A slide in an arm-training table is pulled by a 15 mm wide HTD 5M belt, and this lower clamp half locks the belt to it from the toothed side, against an upper half 40 mm long that presses on the belt's back. Measured from the belt's middle line and the foot of its teeth, which point down (5 mm pitch, 3.0 mm wide at the root, 1.9 mm high), two M3 screws come down through the upper half 11.5 mm to one side and 10 mm either way along the belt; the upper half bears on the jaw there from 8.5 mm outward. On the other side a wall stands 11.5 mm away, the belt's return run passes 28 mm below, the pull reaches 171 N either way in dry indoor use, and 900 are needed a year.

The pull has to go into the teeth, not into friction. A jaw as long as the upper half, 40 mm, holds eight teeth, so each carries 171 / 8 = 21 N.

The grooves are 2.8 mm wide and pinch the 3.0 mm tooth roots, which takes out backlash when the slide reverses. They are 2.1 mm deep, so the 1.9 mm teeth do not bottom and the belt lies flat on the lands.

I mill it from 6061-T6. Each groove runs out through the far edge, 8.5 mm from the belt's middle: the cutter passes straight through, the whole belt width is held, and 3 mm stays free to the wall.

At 5.5 mm thick, 3.4 mm remains under the grooves, and the M3 screws get at least 8 turns in the jaw itself. No loose nuts are needed below the belt.

CAD program (CadQuery, mm):

```python
"""Belt jaw. The belt runs along x over y = 0, its teeth in the grooves."""

import cadquery as cq

LONG = dict(pitch=5, width=15)
JAW_L, JAW_T, JAW_SCREW, JAW_SIDE, JAW_GROOVE_W, JAW_GROOVE = 40, 5.5, 10, 11.5, 2.8, 2.1  # the grooves pinch the roots of the belt's teeth
JAW_NEAR, JAW_FAR = JAW_SIDE + 3, 8.5  # its edges from the belt's middle

grooves = (
    cq.Workplane("XY", origin=(0, LONG["width"] / 2, 0))
    .rarray(LONG["pitch"], 1, round(JAW_L / LONG["pitch"]), 1)
    .slot2D(2 * LONG["width"] + JAW_GROOVE_W, JAW_GROOVE_W, 90)
    .extrude(-JAW_GROOVE)
)

screws = (
    cq.Workplane("XY")
    .pushPoints([(-JAW_SCREW, -JAW_SIDE), (JAW_SCREW, -JAW_SIDE)])
    .circle(3 / 2)
    .extrude(-JAW_T)
)

jaw = (
    cq.Workplane("XY", origin=(0, -JAW_NEAR, -JAW_T))
    .box(JAW_L, JAW_NEAR + JAW_FAR, JAW_T, centered=(True, False, False))
    .cut(grooves)
    .cut(screws)
)

result = jaw
```
